- Top of a teaching robot's fixed, domed head; it also holds the eye. Seen from all sides, handled by pupils, no working load.
- Datum: middle of the head shell's top rim; x forward, z up.
- Shell below: round-ended outline, end centres 50 mm apart along x, outer radius 49 mm, wall 3.5 mm, open at the top. The two are joined for good.
- Eye: a block 20.5 mm square with R5 corners, 6 mm thick, facing forward. Its back is at x = 67.5, its middle at z = 20.
- Inside, a pendulum's stop pin swings along x about a point 30 mm below the rim and rises to z = 5.
- The pendulum's two posts stand in arches in the shell's sides, under the rim, and rise to z = -6.
- Pendulum rods beside the head reach z = 63 and should stand at least 20 mm above it.
- 100 a year, indoors.

With no load to carry, the cap is shaped by its looks and by how it prints. I make it in PLA, upside down on its flat top. The sides widen from radius 43 to 49 mm, only about 11° from upright, so they need no support; only the eye's pocket does.

It rises 35.5 mm above the rim, which leaves the rods 27.5 mm clear above. Most of the wall is 2.5 to 3 mm thick, and the inside is hollow, so the stop pin swings free.

A spigot 4 mm deep drops into the shell with 0.2 mm of gap a side and centres the cap for gluing. It ends 2 mm above the posts. Above it comes a neck 5 mm high, set back 1.3 mm from the shell. It turns the glue line into a deliberate shadow, where a flush joint would show every mismatch of two prints.

The eye's pocket is 20.9 mm square with a flat floor and 2.5 mm of wall behind. The block stands about 2.5 mm proud of the curved front.

The model, in CadQuery:

```python
"""Head cap."""

import cadquery as cq

SLIP = 0.2  # gap a side between printed pieces
LEAD_IN = 0.4
HEAD_R, HEAD_STRAIGHT, SHELL_H, SHELL_T = 49, 50, 75, 3.5
NECK_R, NECK_H, CAP_H, CAP_TOP_R = 47.7, 5, 30.5, 43
CAP_T, SPIGOT_H = 2.5, 4
EYE_SIZE = 20.5
EYE_R = 5
EYE_X = 73.5
EYE_Z = 95
EYE_T = 6


def head_outline(radius, z=0):
    return cq.Workplane("XY", origin=(0, 0, z)).slot2D(HEAD_STRAIGHT + 2 * radius, 2 * radius)


def head_loft(sections):
    wires = [head_outline(r, z).val() for r, z in sections]
    return cq.Workplane(obj=cq.Solid.makeLoft(wires, True))


top, spigot = NECK_H + CAP_H, HEAD_R - SHELL_T - SLIP
eye = cq.Workplane("YZ", origin=(EYE_X - EYE_T, 0, EYE_Z - SHELL_H))

room = head_loft(
    [
        (spigot - CAP_T, -SPIGOT_H),
        (spigot - CAP_T, NECK_H - 2),
        (HEAD_R - CAP_T - 1, NECK_H + 3),
        (CAP_TOP_R - CAP_T + 0.5, top - CAP_T),
    ]
)
# a flat behind the eye's pocket
room = room.cut(eye.workplane(offset=-CAP_T).rect(2 * HEAD_R, 2 * top).extrude(2 * EYE_T))

eye_pocket = (
    eye.rect(EYE_SIZE + 2 * SLIP, EYE_SIZE + 2 * SLIP)
    .extrude(2 * EYE_T)
    .edges("|X")
    .fillet(EYE_R + SLIP)
)

result = (
    head_loft([(HEAD_R, NECK_H), (CAP_TOP_R, top)])
    .union(head_outline(NECK_R).extrude(NECK_H))
    .union(head_outline(spigot).extrude(-SPIGOT_H))
    .faces("<Z")
    .edges()
    .chamfer(LEAD_IN)
    .cut(room)
    .cut(eye_pocket)
)
```
